A small target for a proximity sensor sits in a pocket in a gripper's hardened steel jaw. An M3 stainless bolt moves it in and out against a spring. Needed: the thread that this bolt runs in.

Distances count outward from the pocket's end face.

- Seat in the jaw: 4.5 mm bore, 3 mm deep, with a 3.4 mm clearance hole beyond.
- Bolt: its tip is 0.5 mm inside the end face at the outermost setting and 5 mm inside at the innermost.
- Spring: 5.2 mm inner diameter, standing on the end face round the bolt.
- Target: at the innermost setting its hollow comes to 3.5 mm from the end face.
- Pull: about 3 N from the spring. The setting changes rarely.
- Quantity: 3,000 a year.

At the outermost setting the bolt reaches only 0.5 mm past the end face, a single pitch of M3. A thread cut in the jaw itself would barely hold it. The thread therefore has to come out to meet the bolt.

The insert is a plain sleeve 5.5 mm long: 3 mm sit in the bore and 2.5 mm stand out inside the spring. That gives 3 mm of engagement at the worst setting, and leaves 1 mm to the target at the other end. At 4.44 mm across it clears the spring's inside.

With a 3 N pull there is no need for a press fit. The 0.06 mm of play in the seat is filled with retaining compound. Brass turns and taps quickly from rod, and a stainless bolt runs in it without seizing. Both ends are chamfered to enter seat and spring.

The part in CadQuery (millimetres):

```python
"""Thread insert. z points outward from the jaw; z = 0 is the insert's outer end, 2.5 outside the pocket's end face."""

import cadquery as cq

EDGE = 0.3
SCREW_M = 3
INSERT_D = 4.5
INSERT_L = 5.5
INSERT_PLAY = 0.06  # filled by retaining compound

result = (
    cq.Workplane("XY")
    .circle((INSERT_D - INSERT_PLAY) / 2)
    .extrude(-INSERT_L)
    .edges("%CIRCLE")
    .chamfer(EDGE)
    .faces(">Z")
    .workplane(origin=(0, 0, 0))
    .hole(SCREW_M)
)
```
